An infrared camera in the robot's neck looks up at ceiling markers. It needs a window that hides it from view, lets infrared through and keeps drips out.

Measure x forward from the rear edge of the neck's flat top, on the centre line. The top is 62 mm wide at x = 0 and widens evenly to 85 mm at x = 60. Its opening starts at x = 12, 40 mm wide, and widens to 70 mm at x = 67. The head's back stands across it at x = 68.

The lens is 14 mm across, centred at x = 38, and ends 1.5 mm under the top's surface. It sees 120°. Around it a soft foam collar presses up against the window to shut out the lamps' stray light. The window gets wiped daily. No screws, please: there is no room for bosses. 1,000 a year.

Infrared-passing acrylic looks black and is clear to the camera. The piece is flat, so a laser cuts it from 2 mm sheet, and it is bonded onto the neck's top.

Its outline laps the opening by 11 mm at the rear, and at the sides by 10 mm, narrowing to 6 mm at the front. The lap gives the bond its area and holds against the collar's light push. The window is 66 mm long, from x = 1 to 67, and widens from 56 to 82 mm. That keeps its rear 1 mm and its sides 3 mm inside the edge of the top, and its front 1 mm from the head. A lap of 11 mm all along the sides would make the front 92 mm wide, where the top is only 88 mm: from x = 40 on the sides would stand out over the edge, by 2 mm each at the front, a lip that catches the cloth.

The 1 mm gap to the head is open to the neck over the opening's whole 70 mm, so the window alone does not keep drips out. Once it is bonded, a bead of black neutral-cure silicone along its whole front edge closes the gap. The silicone is of the alkoxy kind, which does not attack acrylic or the head's PC-ABS. It sticks to the head too, so the bead is cut before neck or head comes off, and laid anew afterwards.

The opening leaves the view clear: at the window's upper face, 3.5 mm above the lens, 120° needs a radius of 7 + 3.5 × tan 60° = 13 mm. The opening there is 27 mm to each side. The rear corners are rounded to 5 mm, the front ones to 1.

The model, in FreeCAD:

```python
"""Marker window."""

import math
import FreeCAD as App
import Part
from FreeCAD import Vector


def outline(corners):
    """A face through corners (x, y, radius)."""
    spots, runs = [Vector(x, y, 0) for x, y, r in corners], []
    for k, (corner, here) in enumerate(zip(corners, spots)):
        a, b = (spots[k - 1] - here).normalize(), (spots[(k + 1) % len(spots)] - here).normalize()
        half, r = math.acos(a.dot(b)) / 2, corner[2]
        runs.append([here + a * (r / math.tan(half)), here + (a + b).normalize() * (r / math.sin(half) - r), here + b * (r / math.tan(half))])
    edges = []
    for run, after in zip(runs, runs[1:] + runs[:1]):
        edges.append(Part.Arc(*run).toShape())
        edges.append(Part.LineSegment(run[-1], after[0]).toShape())
    return Part.Face(Part.Wire(edges))


# The sides lie 3 inside the edge of the neck's top; a bead of silicone seals the front to the head
window = outline([(1, -28, 5), (67, -41, 1), (67, 41, 1), (1, 28, 5)]).extrude(Vector(0, 0, 2))

result = window
Part.show(result)
```
